This bracket carries the condenser fan's motor behind the coil of a chiller. 3,000 a year.

Datum: the fan's axis and the rear face of the fan's sheet shroud; distances run rearward, x to the right as seen from the rear, z up.

- Motor: its face stands at 44 mm, its body behind that. Centring boss 27.8 mm, four M4 threads on a 70 mm circle, body 96 mm at its widest, 1.95 kg. The fan on its shaft adds about 0.2 kg.
- Shroud: M4 screw points at x ±161, z 0 and ±40. Those at ±40 go on into the coil's end plates.
- Deck: a vertical skirt with its inner face at x −175.8 has an M4 clearance hole at 53 mm, z +150.
- Fan guard: a wire basket 292 mm across its rings, reaching back to 36.4 mm. Its four legs stand 297 mm across, on the diagonals, with their feet turned outward.
- The fan runs at 2,400 rpm with up to 0.8 N·m. No resonance may lie near that speed.
- The fan blows toward this part, so it should block little air.

Stiffness decides this part, not strength: 2.15 kg of motor and fan weigh only 21 N, but the fan turns at 2,400 / 60 = 40 Hz. I use 1.5 mm galvanised steel, cut and bent.

The bridge is a channel 109 mm high with 18 mm flanges turned back beside the motor, at least 5 mm clear of its body. Its legs stand 295 mm apart inside, which clears the guard by 1.6 mm a side. Each foot has three screw holes.

Feet alone would let the motor sway, so a 28 mm wide arm rises on the left to the deck's skirt. Its bent lip has an extruded M4 thread, and the screw goes in from outside. The upper flange stops short to let the arm pass. I estimate the lowest resonance at 69 Hz, still to be tested.

A 28 mm bore centres the motor. Two windows of 86 × 64 mm start just outside the motor's body and let the fan's air through the web.

The part in FreeCAD (millimetres):

```python
"""Fan stay. Its bridge is a channel, its feet are screwed through the shroud to the coil's plates, and an arm to the deck keeps it from swaying.

The origin is the cabinet's: the fan's axis lies at x = 0, z = 262, and the shroud's rear face at y = 359. Here y runs forward, against the brief's distances.
"""

import FreeCAD as App
import Part
from FreeCAD import Vector
import math

X = Vector(1, 0, 0)
Y = Vector(0, 1, 0)
Z = Vector(0, 0, 1)
BOTH = (1, -1)
SKIN = 1
FRAME_T = 1.2
STAY_T = 1.5
DECK_Z = 425
DECK_X = 177
DECK_LIP_Z = 404
RAIL_Z = 388
RAIL_HOLE = 24
CLEAR = {3: 3.4, 4: 4.5, 5: 5.5, 6: 6.6, 8: 8.5}
COIL_Z = 262
COIL_SCREW_X = 161
SHROUD_Y = 360
STAY_Y = 315
FAN_D = 280
STAY_X, STAY_H, STAY_WINDOW, STAY_WINDOW_X, STAY_BORE, STAY_FLANGE = 168, 100, (86, 64), 93, 28, 18
ARM_W, ARM_EAR_Z = 28, (DECK_LIP_Z - 6, DECK_Z - 5)  # on its stay the motor rings at 69 Hz and above; the fan turns at 40
FAN_PCD = 70


def across(axis, where, u, v):
    """The point (u, v) on the plane square to X (y, z), Y (x, z) or Z (x, y)."""
    if axis == X:
        return Vector(where, u, v)
    if axis == Y:
        return Vector(u, where, v)
    return Vector(u, v, where)


def outline(axis, where, points):
    """A face through corners (u, v) or (u, v, radius)."""
    corners = [across(axis, where, *p[:2]) for p in points]
    bends = []
    for i, p in enumerate(corners):
        r = points[i][2] if len(points[i]) == 3 else 0
        if not r:
            bends.append((p,))
            continue
        a = (corners[i - 1] - p).normalize()
        b = (corners[(i + 1) % len(corners)] - p).normalize()
        half = a.getAngle(b) / 2
        reach = r / math.tan(half)
        middle = p + (a + b).normalize() * (r / math.sin(half) - r)
        bends.append((p + a * reach, middle, p + b * reach))
    edges = []
    for i, bend in enumerate(bends):
        edges.append(Part.LineSegment(bends[i - 1][-1], bend[0]).toShape())
        if len(bend) == 3:
            edges.append(Part.Arc(*bend).toShape())
    return Part.Face(Part.Wire(edges))


def prism(axis, points, lo, hi):
    return outline(axis, lo, points).extrude(axis * (hi - lo))


def fold(axis, line, t, lo, hi):
    """A bent strip, with its metal left of the line and inner radii of one thickness."""
    points = [Vector(u, v, 0) for u, v in line]
    ways = [(b - a).normalize() for a, b in zip(points, points[1:])]
    near, far = [], []
    for p, a, b in zip(points, ways[:1] + ways, ways + ways[-1:]):
        q, bend = p + Z.cross(a + b) * (t / (1 + a.dot(b))), a.cross(b).z
        radii = (0, 0) if abs(bend) < 1e-9 else (2 * t, t) if bend > 0 else (t, 2 * t)
        near.append((p.x, p.y, radii[0]))
        far.append((q.x, q.y, radii[1]))
    return prism(axis, near + far[::-1], lo, hi)


def hole(d, x, y, z):
    """A cutter along Y through the sheet whose rear face is at y."""
    return Part.makeCylinder(d / 2, STAY_T + 2, Vector(x, y - 1, z), Y)


foot, leg, web = SHROUD_Y - SKIN - STAY_T, FAN_D / 2 + 9, STAY_Y + STAY_T
end, lip, (z0, z1) = leg - 7, FRAME_T - DECK_X, ARM_EAR_Z
low, high = (COIL_Z - s * (STAY_H / 2 + 3 * STAY_T) for s in BOTH)

bridge = fold(Z, [(-STAY_X, foot), (-leg, foot), (-leg, STAY_Y), (leg, STAY_Y), (leg, foot), (STAY_X, foot)], STAY_T, COIL_Z - STAY_H / 2, COIL_Z + STAY_H / 2)
low_flange = fold(X, [(web - STAY_FLANGE, low), (web, low), (web, COIL_Z)], STAY_T, -end, end)
high_flange = fold(X, [(web, COIL_Z), (web, high), (web - STAY_FLANGE, high)], STAY_T, ARM_W + 3 - end, end)
arm = prism(Y, [(-end, COIL_Z), (ARM_W - end, COIL_Z), (ARM_W - end, z1, 5), (lip + 8, z1), (lip + 8, z0), (-end, z0 - 26)], STAY_Y, web)
ear = fold(Z, [(lip + 8, web), (lip, web), (lip, web - STAY_FLANGE)], STAY_T, z0, z1)

# Extruded and tapped hole in the ear
screw_y, screw_z = STAY_Y - 9, RAIL_Z + RAIL_HOLE
collar = Part.makeCylinder((4 + SKIN) / 2, 1.2, Vector(lip + STAY_T, screw_y, screw_z), X)
cutters = [Part.makeCylinder(4 / 2, STAY_T + 1.2 + 2, Vector(lip - 1, screw_y, screw_z), X)]

# Windows, motor bore and screw holes
w, h = STAY_WINDOW[0] / 2, STAY_WINDOW[1] / 2
for s in BOTH:
    x = s * STAY_WINDOW_X
    window = [(x - w, COIL_Z - h, 8), (x + w, COIL_Z - h, 8), (x + w, COIL_Z + h, 8), (x - w, COIL_Z + h, 8)]
    cutters.append(prism(Y, window, STAY_Y - 1, web + 1))
cutters.append(hole(STAY_BORE, 0, STAY_Y, COIL_Z))
for angle in range(45, 360, 90):
    a = math.radians(angle)
    cutters.append(hole(CLEAR[4], FAN_PCD / 2 * math.cos(a), STAY_Y, COIL_Z + FAN_PCD / 2 * math.sin(a)))
for s in BOTH:
    for k in (-1, 0, 1):
        cutters.append(hole(CLEAR[4], s * COIL_SCREW_X, foot, COIL_Z + k * 40))

stay = bridge.multiFuse([low_flange, high_flange, arm, ear, collar]).removeSplitter()
result = stay.cut(cutters).removeSplitter()
Part.show(result)
```
